Three of these hold together the three layers of each wheel on a wooden toy car, pushed in by hand from the outside and without glue. The layers are 3 mm thick each. Their slots line up, 3 mm wide and 5.42 mm long, from a radius of about 28.5 to 34 mm. The outer layer is a ring with a bore radius of 26.2 mm and teeth at 41 mm. Inboard of the wheel, a fixed plate stands 3 mm from the inner layer's face, and the wheel can float 0.5 mm toward it. A front wheel may rest its whole 1.3 N on one of them. Four wheels a car bring the need to 12,000 a year.

At 12,000 a year the piece should be small, flat and finished by one cut: 3 mm plywood, laser-cut, to suit the slots' width.

The shank is 5.5 mm wide, 0.08 mm more than the slots are long, so it grips all three layers. It is 11 mm long. The first 9 mm are straight and fill the stack. The last 2 mm are rounded to 2 mm, so that the tip finds its way through three slots. They stand out at the back and leave 1 mm to the fixed plate, or 0.5 mm with the wheel fully inboard.

A head, 9 mm wide and 2.5 mm high, stops the key on the outer ring and gives the thumb something to push. It starts at radius 26.5 mm and so stays on the ring. In shear, 1.3 N on 5.5 x 3 mm is under 0.1 MPa.

CAD program (CadQuery, mm):

```python
"""Wheel key. x runs outward along the wheel's radius, from 0 at a radius of 28.5 mm; y = 0 is the outer ring's outer face, with the head above it and the shank below."""

import cadquery as cq

T = 3  # sheets sanded to +-0.1; slots are cut to the thickness measured on each batch
KEY_SHANK = (28.5, 34)
KEY_HEAD = (26.5, 35.5)
KEY_HEAD_H = 2.5
KEY_TIP = 2

tip = -3 * T - KEY_TIP
key = (
    cq.Workplane("XY", origin=(-KEY_SHANK[0], 0, 0))
    .polyline([(KEY_HEAD[0], 0), (KEY_SHANK[0], 0), (KEY_SHANK[0], tip), (KEY_SHANK[1], tip), (KEY_SHANK[1], 0),
               (KEY_HEAD[1], 0), (KEY_HEAD[1], KEY_HEAD_H), (KEY_HEAD[0], KEY_HEAD_H)])
    .close()
    .extrude(T)
    .edges("|Z and <Y").fillet(KEY_TIP)
    .edges("|Z and >Y").fillet(2)
)

result = key
```
